The foot of a 7.5 kg walking robot rests on four force sensors, and this part spreads the ankle's load onto them. Datum: centre of this part's underside, y toward the heel.

1. Ring sensors, 14 mm across, lie under it at x = ±38, y = ±63. A 6.05 mm metal sleeve rises through each; the part must slide on the sleeves and pass sideways loads to them.
2. The sole is 3 mm below.
3. The ankle bracket stands on top, 26 mm wide and 89 long, centred at y = 20 and 7 mm toward the body's middle. It has M3 holes 22 mm before and behind its centre, and a hole and slot for 3 mm pins at 9.5 mm to either side.
4. A 20 × 46 mm circuit board stands on top at the outer side, on two standoffs at x = 28, y = −23 and 13. The four sensors' leads, 1 mm thick, rise to it through the part.
5. The whole weight may stand on the two front sensors.
6. One part should serve both feet. Twenty a year.

Weight on the front sensors bends the plate ahead of the ankle bracket: 74 N × 33 mm = 2440 N mm at the rear edge of the toe windows. There a flat 2 mm plate has 48 mm of width left and would see 76 MPa, and it would flex and disturb the sensors. Bending both long sides up to 12 mm brings the stress down to about 16 MPa for two strokes on the brake.

The material is 5052-H32, laser-cut to give a tray 100 × 150 mm. Four 6.2 mm reamed holes slide on the sleeves with 0.15 mm of play, close enough to pass sideways loads.

To fit either foot, the ankle's screw and pin holes are repeated 7 mm to each side of the middle, and the board's holes at x = ±28. The pins are pressed into this plate, so their holes are reamed 0.02 mm under size. Screw heads under the ankle bracket, 1.65 mm high, fit in the 3 mm above the sole. Two pairs of windows lighten toe and heel, and those on the outer side let the sensors' leads up to the board.

The part in build123d (millimetres):

```python
"""Foot plate. A tray with both sides bent up. It has the ankle bracket's and the board's holes on both sides, and so fits either foot."""

from build123d import *

CLEAR = {2: 2.4, 2.5: 2.9, 3: 3.4, 4: 4.5, 6: 6.6}  # ISO 273, medium
STANDOFF_HOLE = 4.2
DOWEL_D = 3
DOWEL_AT = 9.5
DOWEL_TIGHT = DOWEL_D - 0.02
LEG_T, DECK_T, ARM_T = 3, 2, 1.5  # sheet thicknesses; this plate is DECK_T thick
BEND_R = {LEG_T: 4, DECK_T: 2, ARM_T: 1.5}
LINK_BOLTS = 22  # the ankle bracket's two M3, this far from its middle
SLEEVE_D = 6.2
FOOT_L, FOOT_B, FOOT_TOE, FOOT_OUT, FOOT_RIM, FOOT_INSET = 150, 100, 95, 7, 12, 12
TOE_WINDOW, HEEL_WINDOW = (25, -42, 26, 24), (31, 37, 16, 32)  # x, y, width and length of each pair
FOOT_HOLES = (0, 18)
FOOT_BOARD_AT = (28, -5)


def folded(t, *corners):
    """Section of a strip of thickness t, with its bends. Its outside runs through the corners, turning left."""
    outer = [Vector(c) for c in corners]
    normals = [(b - a).normalized().rotate(Axis.Z, 90) for a, b in zip(outer, outer[1:])]
    inward = [normals[0], *(a + b for a, b in zip(normals, normals[1:])), normals[-1]]
    inner = [p + n * t for p, n in zip(outer, inward)]
    with BuildSketch() as section:
        with BuildLine():
            FilletPolyline(*outer, radius=BEND_R[t] + t)
            FilletPolyline(*inner, radius=BEND_R[t])
            Line(outer[0], inner[0])
            Line(outer[-1], inner[-1])
        make_face()
    return section.sketch


def holes(d, *points):
    with BuildSketch() as circles:
        with Locations(*points):
            Circle(d / 2)
    return circles.sketch


def corners_of(half_x, half_y, x=0, y=0):
    return sorted({(x + i * half_x, y + j * half_y) for i in (-1, 1) for j in (-1, 1)})


FOOT_CORNERS = corners_of(FOOT_B / 2 - FOOT_INSET, FOOT_L / 2 - FOOT_INSET)
FOOT_ANKLE_Y = FOOT_TOE - FOOT_L / 2

side = FOOT_B / 2
with BuildPart() as part:
    extrude(Plane.XZ * folded(DECK_T, (-side, FOOT_RIM), (-side, 0), (side, 0), (side, FOOT_RIM)), amount=FOOT_L / 2, both=True)
    fillet(part.edges().filter_by(Axis.X).group_by(Axis.Z)[-1], 2)
    with BuildSketch():
        add(holes(SLEEVE_D, *FOOT_CORNERS) + holes(CLEAR[3], *corners_of(FOOT_OUT, LINK_BOLTS, y=FOOT_ANKLE_Y)))
        for x in (-FOOT_OUT, FOOT_OUT):
            add(holes(DOWEL_TIGHT, *corners_of(DOWEL_AT, 0, x, FOOT_ANKLE_Y)))
        add(holes(STANDOFF_HOLE, *corners_of(FOOT_BOARD_AT[0], FOOT_HOLES[1], y=FOOT_BOARD_AT[1])))
        for x, y, width, length in (TOE_WINDOW, HEEL_WINDOW):
            with Locations(*corners_of(x, 0, y=y)):
                RectangleRounded(width, length, 4)
    extrude(amount=DECK_T, mode=Mode.SUBTRACT)

result = part.part
```
